Sandwich panels can't hold a screw by themselves. All over a satellite, M6 screws need a thread inside panels with a 25.4 mm aluminium honeycomb core and aluminium skins of 0.3 to 2.66 mm. One panel has a 76.2 mm core; there the thread sits in a pocket 25.4 mm deep, under the upper skin.

Your piece is bonded into the core before the second skin goes on, so it must not stand proud. The skins get 6.6 mm holes over it. Screws enter from either face, and their length varies.

The hardest case is a full propellant tank at 5 g: 750 N along the panel and 1,400 N straight out, on the worst screw. Count on 458 a year, so keep it quick to make.

The load has to go from the thread into skins and core without crushing the honeycomb. A plain sleeve as long as the core is deep, 25.4 mm, does this: both skins rest on its ends (in the deep core, only the upper one), and the screw clamps metal to metal.

The outside is 15.875 mm, a bar size, so that surface needs no turning. It leaves a glue area of 3.14 x 15.9 x 25.4 = 1,270 mm2, and 1,400 N pull it with 1.1 MPa. That is little for the glue, but the honeycomb round it bears the same, and at 50 kg/m3 it shears at about 0.9 MPa across its ribbons. Without counting on help from the skins, that is too weak. So round the tank's screws the core's cells must be filled with potting compound, out to a diameter of 35 mm, before the second skin goes on: 3.14 x 35 x 25.4 = 2,790 mm2, and 0.5 MPa in the honeycomb.

The M6 thread runs right through. Screws can come from either side and be of any length up to the panel's depth, and no one has to watch which way up the piece goes in. Only in the deep core must they come through the upper skin, and end within the 25.4 mm pocket.

Half-millimetre chamfers at both ends ease it into the glued hole. Aluminium matches skins and core as they warm and cool. At 458 pieces, a sleeve with no flange or groove keeps lathe time short.

The part in build123d (millimetres):

```python
"""Insert."""

from build123d import *

CLEAR = {2.5: 2.9, 3: 3.4, 4: 4.5, 5: 5.5, 6: 6.6, 8: 9, 10: 10.5}
CORE = 25.4
POTS = {"Insert": (15.875, CLEAR[6]), "Spool": (15.875, CLEAR[6]), "Heavy insert": (22.225, CLEAR[8]),
        "Bench spool": (28.575, CLEAR[8]), "Radiator spool": (22.225, 10.3)}  # outside, and the hole in the skin
CUT = Mode.SUBTRACT


def plate(outline, holes=(), plane=Plane.XY):
    """A polygon, or a circle of that diameter, less round holes (x, y, d)."""
    with BuildSketch(plane) as sketch:
        if isinstance(outline, list):
            Polygon(*outline, align=None)
        else:
            Circle(outline / 2)
        for d in sorted({hole[2] for hole in holes}):
            with Locations(*[hole[:2] for hole in holes if hole[2] == d]):
                Circle(d / 2, mode=CUT)
    return sketch.sketch


def lathe_section(*steps):
    """Half section through points (diameter, z)."""
    return plate([(d / 2, z) for d, z in steps], plane=Plane.XZ)


def sleeve(outside, bore, length, edge=0.5):
    """Half section of a turned sleeve with chamfered outer edges."""
    return lathe_section((bore, 0), (outside - 2 * edge, 0), (outside, edge), (outside, length - edge), (outside - 2 * edge, length), (bore, length))


with BuildPart() as insert:
    revolve(sleeve(POTS["Insert"][0], 6, CORE), Axis.Z)

result = insert.part
```
